In a drone's wing a spar tube of 36 mm outside diameter has to be fixed concentrically inside the end of a larger one, 60 mm outside and 55 mm inside, and this piece fills the gap between them. It is bonded to both and may reach up to 150 mm inward from the larger tube's end; the slim tube runs right through it. The joint passes 0.7 kN m of bending at 3.8 g, it sits far out on the wing, where every gram counts, and 48 are needed a year.

Bending leaves one tube and enters the other as a pair of opposite side forces, so the material belongs at the two ends.

The sleeve is 100 mm long, with a full-diameter land of 20 mm at each end. Their middles are 80 mm apart, so 0.7 kN m becomes 8.75 kN on each. That is 8 MPa on the outer tube (54.7 x 20 mm) and 12 MPa on the inner one, which is light for aluminium.

Between the lands the outside is grooved down to 41 mm, which leaves a 2.35 mm wall. The piece then weighs about 190 g, against 355 g without the waist.

The outside of 54.7 mm and the bore of 36.3 mm each leave 0.15 mm all round for glue. The edges are broken by 1 mm, so they don't scrape it off as the tubes go in. 6061-T6 is strong enough, and turning from thick tube keeps both diameters concentric.

The part in build123d (millimetres):

```python
"""Spar reducer."""

from functools import cache
from build123d import *

SPAR = (60, 2.5, 1800)
OUTER_SPAR = (36, 3, 1680, 2850)
REDUCER_LENGTH = 100
REDUCER_WAIST = (41, 20)
TUBE_PLAY = 0.3


def cut(*shapes):
    add(shapes, mode=Mode.SUBTRACT)


def turned(*profile):
    """A body of revolution about Z, from its corners (radius, z)."""
    return Solid.revolve(Face(Wire.make_polygon([(r, 0, z) for r, z in profile])), 360, Axis.Z)


def sleeve(outside, inside, length, edge=0.4):
    """A turned bush on Z, its edges broken."""
    a, b = inside / 2, outside / 2
    with BuildPart() as part:
        add(turned((a + edge, 0), (b - edge, 0), (b, edge), (b, length - edge), (b - edge, length), (a + edge, length), (a, length - edge), (a, edge)))
    return part.part


def tube(d, wall, length):
    """A sawn length of tube or bar on Z."""
    with BuildPart() as part:
        with BuildSketch():
            Circle(d / 2)
            if wall:
                Circle(d / 2 - wall, mode=Mode.SUBTRACT)
        extrude(amount=length)
    return part.part


REDUCER_D = SPAR[0] - 2 * SPAR[1] - TUBE_PLAY


def reducer_waist():
    d, land = REDUCER_WAIST
    return Pos(0, 0, land) * tube(REDUCER_D, (REDUCER_D - d) / 2, REDUCER_LENGTH - 2 * land)


@cache
def make_reducer():
    with BuildPart() as reducer:
        add(sleeve(REDUCER_D, OUTER_SPAR[0] + TUBE_PLAY, REDUCER_LENGTH, 1))
        cut(reducer_waist())
    return reducer.part


result = make_reducer()
```
